In a small slip clutch a brass pinion, 10 mm in bore and 21.9 mm across its tooth roots, is squeezed on its hub by a disc spring of 20 mm diameter with 250 N, and slips at 0.7 N m. Something must lie between pinion and spring that never turns on the hub, so that spring and nut aren't dragged round; the hub's tail there is 10 mm thick, with a keyway 3 mm wide whose floor is 3.4 mm from the axis. 2,400 a year are needed, for dry running.

The part is a flat friction face with a key, which a laser cuts from sheet in one go. I choose hard stainless spring steel, 1 mm thick, because the pinion rubs on it dry and the key is small.

A tab 2.8 mm wide reaches into the keyway and stops 0.1 mm short of its floor. If it took the whole 0.7 N m at a radius of about 4.2 mm, it would carry 165 N, or some 60 MPa in shear across its root.

The outside diameter is 21 mm. That covers the disc spring's rim and stays inside the pinion's tooth roots. The bore of 10.2 mm slides over the tail. After cutting, the washers are tumbled, since a burr would score the brass.

The part in CadQuery (millimetres):

```python
"""Clutch washer. The pinion slips on it, so that spring and nut never turn on the hub."""

import cadquery as cq

PINION_BORE = 10
KEYWAY = (3, 3.4)
CLUTCH_WASHER = (21, 1)


def keyed_ring(outside, t):
    """A washer for the hub's tail, with a tab in its keyway."""
    ring = cq.Workplane("XY").circle(outside / 2).circle(PINION_BORE / 2 + 0.1).extrude(t)
    tab = (
        cq.Workplane("XY")
        .center(KEYWAY[1] + 0.1, 0)
        .box(2, KEYWAY[0] - 0.2, t, centered=(False, True, False))
    )
    return ring.union(tab)


result = keyed_ring(*CLUTCH_WASHER)
```
